Inside a multi-tool's channel handle, this part stops folded blades and seats the lock's coil spring.

Datum: blade rivet axis; x toward the handle's end, y toward the floor, z from mid-channel. The channel's walls stand at z ±6.5.

- It lies on a spring plate at y 4.4, under a 3.5 mm rivet at x −33.5, z 0. Beyond x −21 the plate's leaves slope 2.5° toward the floor.
- Blade heels land on a line through (−21, 3.4), rising 2°: near x −12 at z 1.6 to 6.5 and −4.5 to −6.5; near x −18 at z −2.1 to −4.1.
- Two hooks must pass: x −11.7 to −16.2 at z −2.1 to −4.1, and x −24.3 to −29.5 at z −1.8 to 1.3.
- Coil: 3 mm outside, 0.5 mm wire, axis y 2.95, z 0, seat x −17.6. The lock bar comes back to x −10.3.
- Grip on a folded blade: about 105 N at x −12.
- Wet use; 300,000 a year.

One bent plate can do both jobs: 1 mm 420 strip, blanked and formed in a progressive die and hardened to 48 HRC. Its thickness brings the resting face to y 3.4.

Two prongs slope at 2° to meet the heels. They end at x −10.6, 0.3 mm clear of the lock bar. One is 4 mm wide at its end. The other is cut back to 1.7 mm so that a hook can pass, and a window in the root admits the second hook.

The prongs' roots are the weak spot: at x −21 each is only 2 mm wide. Alone, a root would see 105 × 9 / 0.333 ≈ 2,800 MPa, and the narrow prong 105 × 4.5 / 0.28 ≈ 1,700 MPa where it is cut back, so both prongs rely on the spring leaves about 0.1 mm behind them. That needs a test.

Between the prongs a finger steps down 0.95 mm to the coil's axis. Its 1.5 × 1 mm section is 1.8 mm across the corners, inside the coil's 2 mm bore, and 2.8 mm wide shoulders seat the coil.

CAD program (CadQuery, mm):

```python
"""Keeper. Clamps the root of the comb (the spring plate with its leaves), stops the closed implements and carries the lock spring"""

from math import cos, radians, sin, tan
import cadquery as cq

WALL = 1.2
INSIDE = 13
PIVOT = (10.1, 92)
CROWN_R, CROWN_Y, CROWN_GAP = 120, 45.5, 0.02  # in the handle's own frame, like PIVOT: its floor is arched, and meets the other handle's at the crown
LEAN = 4
CROWN_X = CROWN_R + CROWN_GAP
FLOOR = CROWN_R - WALL - (CROWN_X - PIVOT[0]) * cos(radians(LEAN)) - (PIVOT[1] - CROWN_Y) * sin(radians(LEAN))


def polar(start, length, angle):
    return start[0] + length * cos(radians(angle)), start[1] + length * sin(radians(angle))


def both_sides(half, other=None):
    """An outline from its half on one side of the x axis, and the other half if that differs."""
    return half + [(c[0], -c[1], *c[2:]) for c in (other or half)[::-1]]


COMB_T = 1.5
COMB_END = -37.5
COMB_R = 6
LEAF_ROOT = -21
LEAF_Y = FLOOR - COMB_T
STUD_X = -33.5
STUD_HOLE = 3.6
BAR_W = 4.5
SLOT_FRONT = -3.2
STROKE = 2.6
SLOT_REAR = SLOT_FRONT - STROKE - BAR_W
KEEPER_T, KEEPER_W, KEEPER_R, PRONG_ANGLE, PRONG_END = 1, 9.4, 1.5, 2, SLOT_REAR - 0.3
JOG_X, JOG_ANGLE, SEAT, SEAT_W, FINGER_W = -19.9, 25, -17.6, 2.8, 1.5
COIL_D = 3
COIL_Y = 2.95
JOG_RISE = LEAF_Y - KEEPER_T / 2 - COIL_Y
PRONGS = ([(-13, KEEPER_W / 2, 0.5), (-13, 6, 0.5), (PRONG_END, 6, 0.5), (PRONG_END, 2, 0.5), (-17, 2.7, 2)],
          [(-19, KEEPER_W / 2, 0.5), (-19, 6, 0.5), (PRONG_END, 6, 0.5), (PRONG_END, 4.3, 0.5), (-16.5, 4.3, 0.5), (-16.5, 2.7, 0.5)])  # the second lets the awl's hook pass
FINGER = [(-22.4, 2.7, 0.6), (-22.4, SEAT_W / 2, 0.6), (SEAT, SEAT_W / 2), (SEAT, FINGER_W / 2), (PRONG_END, FINGER_W / 2, 0.5)]
KEEPER = both_sides(*[[(COMB_END, KEEPER_W / 2, 1), *prong, *FINGER] for prong in PRONGS])
KEEPER_WINDOW = both_sides([(-30.4, 2.2, 0.6), (-24, 2.2, 0.6)])  # the cap lifter's hook rests on the comb's root


def outline(corners, plane="XY"):
    """A closed line through corners, each rounded by its radius."""
    line = cq.Workplane(plane)
    for i, (cx, cy, *radius) in enumerate(corners):
        corner = cq.Vector(cx, cy)
        back = (cq.Vector(*corners[i - 1][:2]) - corner).normalized()
        ahead = (cq.Vector(*corners[(i + 1) % len(corners)][:2]) - corner).normalized()
        half = back.getAngle(ahead) / 2
        trim = radius[0] / tan(half) if radius else 0
        start = corner + back * trim
        line = line.lineTo(start.x, start.y) if i else line.moveTo(start.x, start.y)
        if radius:
            middle = corner + (back + ahead).normalized() * (radius[0] / sin(half) - radius[0])
            end = corner + ahead * trim
            line = line.threePointArc((middle.x, middle.y), (end.x, end.y))
    return line.close()


def band(corners, angle, thickness):
    """The section of bent sheet about its middle line, which runs level or at the angle.

    A radius is negative where the sheet bends down.
    """
    def side(h):
        return [(cx - h * tan(radians(angle / 2)), cy + h, *[abs(c - h) for c in radius])
                for cx, cy, *radius in corners]

    return outline(side(thickness / 2) + side(-thickness / 2)[::-1])


y, r = LEAF_Y - KEEPER_T / 2, KEEPER_R + KEEPER_T / 2

# both bands run past the ends of the plan, which trims them
leaf = [(COMB_END - 1, y), (LEAF_ROOT, y, COMB_R), polar((LEAF_ROOT, y), 12, PRONG_ANGLE)]
prongs = (
    band(leaf, PRONG_ANGLE, KEEPER_T)
    .extrude(INSIDE / 2, both=True)
    .cut(cq.Workplane("XY").box(-3 * COMB_END, INSIDE, COIL_D + 0.4))
)

jog = [(JOG_X, y, -r), (JOG_X + JOG_RISE / tan(radians(JOG_ANGLE)), COIL_Y, r)]
finger = (
    band([(COMB_END - 1, y), *jog, (PRONG_END + 1, COIL_Y)], -JOG_ANGLE, KEEPER_T)
    .extrude(COIL_D / 2 + 0.2, both=True)
)

plan = (
    outline(KEEPER, "XZ")
    .extrude(-FLOOR)
    .cut(outline(KEEPER_WINDOW, "XZ").extrude(-FLOOR))
    .cut(cq.Workplane("XZ").center(STUD_X, 0).circle(STUD_HOLE / 2).extrude(-FLOOR))
)

result = prongs.union(finger).intersect(plan).clean()
```
